Two stop blocks on the front of a grinder's table set the length of its stroke, and the operator shifts them many times a day; each is clamped by an M10 bolt and this nut, which is turned by a small lever that it must hold for good. The bolt stands 18 mm out of the block's flat front through a 10.5 mm hole, 10 mm below the block's top edge; the lever is 78 mm long, with a plain end 8.03 mm in diameter and 18 mm long, and needs finger room between itself and the block. A hand puts in about 6 N m, and 400 nuts are needed a year.

6 N m on an M10 thread gives about 6/(0.2 × 0.010) = 3 kN of clamping. A 20 mm flange spreads that over some 200 mm², or 15 MPa, and just reaches the block's top edge without standing over it.

The thread is 22 mm deep, so the 18 mm of bolt never bottoms. Above it the nut is solid, and a reamed 8 mm cross hole at 36 mm takes the lever's end with 0.03 mm of press. The head there is 18 mm across, which matches the length of that end. At this height some 30 mm stays free behind the lever for fingers.

Between flange and head the body is waisted to 15 mm. The outer end is rounded by 5 mm for the palm.

Turned and tapped from free-cutting bar, it costs little to machine; chrome plating keeps it clean under daily handling.

CAD program (FreeCAD, mm):

```python
"""Dog nut."""

import FreeCAD as App
import Part
from FreeCAD import Vector

DOG_LEVER_Z = 36
DOG_LEVER_D = 8

X = Vector(1, 0, 0)
Z = Vector(0, 0, 1)

# Half section in the XZ plane, with the chamfer at the foot and the rounded top
lower = Part.makePolygon([
    Vector(0, 0, 0),
    Vector(9.5, 0, 0),
    Vector(10, 0, 0.5),
    Vector(10, 0, 4),
    Vector(7.5, 0, 8),
    Vector(7.5, 0, 26),
    Vector(9, 0, 29),
    Vector(9, 0, 39),
])
rounding = Part.Arc(
    Vector(9, 0, 39),
    Vector(4 + 5 * 0.5 ** 0.5, 0, 39 + 5 * 0.5 ** 0.5),
    Vector(4, 0, 44),
).toShape()
upper = Part.makePolygon([Vector(4, 0, 44), Vector(0, 0, 44), Vector(0, 0, 0)])
profile = Part.Wire(lower.Edges + [rounding] + upper.Edges)
nut = Part.Face(profile).revolve(Vector(0, 0, 0), Z, 360)

# A blind M10 thread, with its core hole three pitches deeper
thread = Part.makeCylinder(10 / 2, 22)
core = Part.makeCylinder(8.5 / 2, 22 + 3 * 1.5)
nut = nut.cut(thread.fuse(core))

# Cross hole for the dog lever
lever_hole = Part.makeCylinder(DOG_LEVER_D / 2, 24, Vector(-12, 0, DOG_LEVER_Z), X)
nut = nut.cut(lever_hole)

result = nut.removeSplitter()
Part.show(result)
```
